A welding gun hangs on a robot's tool flange and must be electrically insulated from it. This part centres the gun's steel adapter on the flange.

Measure from the flange face, along its axis:

- The flange has a centring bore of 80 mm, 8 deep.
- A 1 mm insulating disc lies on the face, with an 80.3 mm hole.
- The adapter sits on the disc. Its bore is also 80 mm and goes 7 mm deep to a shoulder.
- The part must not hold flange and adapter apart.
- No current may pass between them, even if the gun's 500 V supply has a fault.
- Screws clamp the joint, and their friction carries the load. A pin sets the angle.
- It is fitted by hand at assembly, 3,000 times a year.

A steel ring would centre the gun well, but it would bridge the insulating disc. The ring therefore has to be an insulator that holds its size. Phenolic laminate does both, and it is sold as tube, from which the ring is turned.

The outside is 79.97 mm, so it slides into both bores by hand with 0.03 mm of play. The two bores and the disc give 8 + 1 + 7 = 16 mm of depth. The ring is 15.8 long, and the 0.2 mm left over makes sure that the screws clamp the disc and not the ring.

The clamped faces carry the load by friction, so the ring sees force only while the adapter is put on. A bore of 60 mm leaves a wall of 10 mm, which is ample for that. One plain cylinder fits either way round, so it can't be put in wrongly.

The model, in OpenSCAD:

```openscad
// Pilot ring. Z runs along the flange's axis toward the gun, and the flange face lies at Z = 215 (FLANGE_X), not at the origin.

$fn = 180;

FLANGE_X = 215;
LEAD_IN = 0.5;

SLIP = 0.03;
start = FLANGE_X - 8;
end = FLANGE_X + 7.8;
outside = 80 - SLIP;
bore = 60;

// A turned ring along Z, with a lead-in on every edge.
module ring(outside, bore, start, end) {
    r_out = outside / 2;
    r_in = bore / 2;
    rotate_extrude()
        polygon([
            [r_in + LEAD_IN, start],
            [r_out - LEAD_IN, start],
            [r_out, start + LEAD_IN],
            [r_out, end - LEAD_IN],
            [r_out - LEAD_IN, end],
            [r_in + LEAD_IN, end],
            [r_in, end - LEAD_IN],
            [r_in, start + LEAD_IN]
        ]);
}

ring(outside, bore, start, end);
```
